I need the plate that joins a robot's cast base to its welded stand, 400 a year.

Take the middle of the plate as datum. From below it is welded to a 260 mm square tube, 8 mm wall, 20 mm outside corner radius, which the floor plate closes at the bottom. On top stands the base. Its foot has four round lugs of 33 mm radius, centred on a 310 mm square. An M16 screw comes down through each lug and reaches 17 mm past the joint. Two 12 mm locating pins, at (148, −95) and (−148, 112), reach 16 mm in and are pressed into your plate.

The robot can tip the joint with 2,000 N·m in any direction. It stands in a welding cell, with dust and splashes.

The screws sit outside the tube, so the plate works in bending at its corners. Tipped along a diagonal, one screw pulls 2,000 / 0.438 = 4.6 kN, about 44 mm out from the tube's corner. Over some 87 mm of width, 20 mm plate sees about 34 MPa. That thickness also holds the 17 mm of screw and 16 mm of pin.

S235 welds readily to the tube and is laser cut. The plate is 380 mm square with 30 mm corners, which supports the lugs fully: they span 376 mm. The four M16 threads and two reamed 12 mm holes go right through and are made in a jig after cutting, because the pins need a fit that the laser doesn't give.

A 120 mm hole in the middle vents the closed tube during welding and takes the clamp while the outer edges are broken by 0.4 mm. Threads and pin holes have 0.5 mm lead-ins on both faces.

The model, in FreeCAD:

```python
"""Top plate."""

import FreeCAD as App
import Part
from FreeCAD import Vector

LEAD = 0.5                  # lead-in chamfer
EDGE = 0.4                  # broken edge


def grid_of(wide, high):
    return [(a * wide / 2, b * high / 2) for a, b in ((1, 1), (-1, 1), (-1, -1), (1, -1))]


PLATE_T = 20
TOP_PLATE, VENT_D = 380, 120
FOOT_BOLTS = grid_of(310, 310)
FOOT_DOWELS = [(148, -95), (-148, 112)]     # a round dowel and a diamond pin


def round_holes(spots, d):
    return [Part.makeCylinder(d / 2, PLATE_T + 2, Vector(x, y, -1)) for x, y in spots]


# Outline with rounded corners
part = Part.makeBox(TOP_PLATE, TOP_PLATE, PLATE_T, Vector(-TOP_PLATE / 2, -TOP_PLATE / 2, 0))
part = part.makeFillet(30, [e for e in part.Edges if abs(e.CenterOfMass.z - PLATE_T / 2) < 0.01])

# Upper and lower edge
part = part.makeChamfer(EDGE, [e for e in part.Edges if abs(e.CenterOfMass.z - PLATE_T / 2) > PLATE_T / 2 - 0.01])

# Vent, M16 threads and dowels
part = part.cut(round_holes([(0, 0)], VENT_D) + round_holes(FOOT_BOLTS, 16) + round_holes(FOOT_DOWELS, 12))

# Lead-ins at both mouths of the threads and dowel holes
mouths = [e for e in part.Edges if isinstance(e.Curve, Part.Circle) and e.Curve.Radius < 10]
part = part.makeChamfer(LEAD, mouths)

result = part
Part.show(result)
```
